A toy-size robot car has a gearbox behind each wheel, split in two halves. Design the wheel-side half. Datum: output axis on the joint face, x toward the motor, z toward the wheel.

- Chassis wall: inner face at z = 9.5, 1.52 thick. Holes: 8 mm on the axis, 4.4 mm at x = 11.5, two for M3 bolts at (20, ±8.75).
- Output shaft: 5.5 mm; its 19.4 mm gear fills z = 4.5 to 8, with a thrust collar to 8.2. It presses on this half with up to 30 N, and turns at 200 rpm.
- Gear pin: 2 mm, at x = 11.5, ending at z = 9.6. It aligns the halves.
- Other half: pegs 1.5 mm thick and 2 long at (-8.5, ±8.5); 2 x 12 mm tapping screws at (23.3, ±5.6), driven from this side.
- Motor: 20 mm round with flats 15 apart, a 6 mm bush standing 1.6 out of its front, axis on the joint face, front at x = 26.6. A clip hooks on at x = 31.
- Car floor 13.8 mm from the axis. 6,000 a year; tools without slides preferred.

Every feature can be drawn along z, so a plain two-part mould makes this half in ABS, with 1.2 mm walls, thinned to about 1 mm round the motor, and 1 degree of draft.

The bearing is a 5.7 mm bore. A 1.3 mm boss, which also centres the gearbox in the chassis wall, lengthens it to 2.5 mm. At 30 N that gives 30 / (2.5 × 5.5) = 2.2 MPa, low enough for a slow greased bore. The ceiling at z = 8.3 leaves the shaft's collar 0.1 mm of play.

The gear pin ends 0.1 mm beyond the outer face, so a second boss covers it and fits the wall's 4.4 mm hole. Since the pin aligns the halves, the pegs enter slots that point at it and only stop rotation.

The screw heads sit on seats at z = 7.5, below the face that bears on the wall. Columns carry the bolts and screws. The open cradle holds half of the motor, and a ramped lug 0.85 mm high takes the clip.

The model, in CadQuery:

```python
"""Outer case."""

import math
import cadquery as cq

M3_CLEAR = 3.4
M2_CLEAR = 2.2
PILOT_HOLE, PEG_HOLE = 8, 4.4  # in the chassis wall, for the bearing's boss and the gear pin's
CASE_W, CASE_HALF, CASE_WALL, CASE_END, CASE_NOSE_R = 22.5, 9.5, 1.2, 26.5, 5
CEILING = CASE_HALF - CASE_WALL
OUTER_CORNER = 0.3
DRAFT, FINE_DRAFT = 1, 0.55  # on walls, and on the ends of the motor's cradle
CRADLE_END, CRADLE_FLAT = 38, 8.5
CASE_BOLTS = [(20, -8.75), (20, 8.75)]
CASE_SCREWS = [(23.3, -5.6), (23.3, 5.6)]
CASE_SCREW_SEAT, CASE_SCREW_BORE = 7.5, 4.1
CASE_PEGS = [(-8.5, -8.5), (-8.5, 8.5)]
PEG_SOCKET, PEG_SLOT_L = 1.6, 1.9  # slots that point at the gear pin: the pin centres the halves, and the pegs keep them from turning
CASE_CORINGS = [(23.9, -8.9), (23.9, 8.9)]
TAB_L, TAB_W, TAB_HALF = 5, 5, 1.3
LUG_X, LUG_L, LUG_W, LUG_H = 31, 2.5, 5.6, 0.85
PILOT_H = 1.3
SHAFT_D = 5.5
BEARING_PLAY = 0.2
PIN_X, PIN_D, PIN_L, PIN_Z = 11.5, 2, 18, -8.4
PIN_SEAT = PIN_D + 0.04
MOTOR_D = 20
MOTOR_FLATS = 15
MOTOR_BOSS = 6


def lean(height, degrees=DRAFT):
    """How far a drafted wall of that height leans."""
    return height * math.tan(math.radians(degrees))


def cones(places, bottom, top, height):
    """Upright cones that stand on the joint face."""
    return cq.Workplane().pushPoints(places).eachpoint(cq.Solid.makeCone(bottom, top, height))


def case_outline(inset=0.0):
    return (
        cq.Sketch()
        .push([((CASE_END - CASE_W / 2) / 2, 0)])
        .rect(CASE_W / 2 + CASE_END - 2 * inset, CASE_W - 2 * inset)
        .reset()
        .vertices("<X")
        .fillet(CASE_NOSE_R - inset)
        .reset()
    )


def gear_room(corner):
    """The hollow of a case half, between the columns that carry pegs, bolts and screws."""
    room = (
        cq.Workplane()
        .placeSketch(case_outline(CASE_WALL))
        .extrude(CEILING, taper=DRAFT)
        .faces(">Z")
        .edges()
        .fillet(corner)
    )
    for places, radius in ((CASE_PEGS, 1.9), (CASE_BOLTS, 2.6), (CASE_SCREWS, 2.7), (CASE_CORINGS, 2.4)):
        room = room.cut(cones(places, radius, radius + lean(CEILING), CEILING))
    return room


def cradle_block(start, end, diameter, flat):
    """Half of the motor's flatted round, with draft on both ends."""
    slope = lean(flat, FINE_DRAFT)
    return (
        cq.Workplane("XZ")
        .polyline([(start, 0), (end, 0), (end - slope, flat), (start + slope, flat)])
        .close()
        .extrude(diameter, both=True)
        .intersect(cq.Workplane("YZ").circle(diameter / 2).extrude(end + 1))
    )


def motor_pocket(end=CRADLE_END + 1):
    return cradle_block(CASE_END, end, MOTOR_D + 0.1, MOTOR_FLATS / 2 + 0.05)


def case_half(corner):
    """What both halves share; z = 0 is the joint face."""
    boss_hole = (
        cq.Workplane("YZ", origin=(CASE_END, 0, 0))
        .circle(MOTOR_BOSS / 2 + 0.05)
        .extrude(CASE_WALL + 0.3, both=True)
    )
    tab = (
        cq.Workplane(origin=(-CASE_W / 2 - TAB_L / 2 + 0.5, 0, 0))
        .rect(TAB_L + 1, TAB_W)
        .extrude(TAB_HALF)
        .edges("|Z")
        .fillet(0.5)
        .cut(cq.Workplane().moveTo(-CASE_W / 2 - TAB_L / 2 + 0.2, 0).circle(1.3).extrude(TAB_HALF))
    )
    # the strap's lug, with its lead-in
    lug = (
        cq.Workplane("XZ", origin=(LUG_X, 0, CRADLE_FLAT))
        .polyline([(0, 0), (LUG_L, 0), (0.8, LUG_H), (0, LUG_H)])
        .close()
        .extrude(LUG_W / 2, both=True)
    )
    return (
        cq.Workplane()
        .placeSketch(case_outline())
        .extrude(CASE_HALF, taper=DRAFT)
        .faces(">Z")
        .edges()
        .fillet(0.8)
        .union(cradle_block(CASE_END - 0.8, CRADLE_END, CASE_W - 0.3, CRADLE_FLAT))
        .cut(gear_room(corner))
        .cut(motor_pocket())
        .cut(boss_hole)
        .union(tab)
        .union(lug)
        .cut(cones(CASE_BOLTS, M3_CLEAR / 2, M3_CLEAR / 2 - 0.1, CASE_HALF))
        .cut(cones(CASE_CORINGS, 1.15, 1.05, 6.5))
    )


pilot = cq.Solid.makeCone(PILOT_HOLE / 2 - 0.1, PILOT_HOLE / 2 - 0.3, PILOT_H, cq.Vector(0, 0, CASE_HALF))
pin_boss = cq.Solid.makeCone(PEG_HOLE / 2 - 0.15, PEG_HOLE / 2 - 0.35, PILOT_H, cq.Vector(PIN_X, 0, CASE_HALF))

case = (
    case_half(OUTER_CORNER)
    .union(cq.Workplane(obj=pilot))
    .union(cq.Workplane(obj=pin_boss))
    .cut(cq.Workplane().circle((SHAFT_D + BEARING_PLAY) / 2).extrude(CASE_HALF + PILOT_H))
    .cut(cq.Workplane().moveTo(PIN_X, 0).circle(PIN_SEAT / 2).extrude(PIN_Z + PIN_L + 0.2))
)
for x, y in CASE_PEGS:
    angle = math.degrees(math.atan2(y, x - PIN_X))
    case = case.cut(cq.Workplane().moveTo(x, y).slot2D(PEG_SLOT_L, PEG_SOCKET, angle).extrude(2.6))
case = case.cut(cones(CASE_SCREWS, M2_CLEAR / 2 + 0.08, M2_CLEAR / 2, CASE_SCREW_SEAT)).cut(
    cq.Workplane(origin=(0, 0, CASE_SCREW_SEAT))
    .pushPoints(CASE_SCREWS)
    .circle(CASE_SCREW_BORE / 2)
    .extrude(CASE_HALF)
)

result = case
```
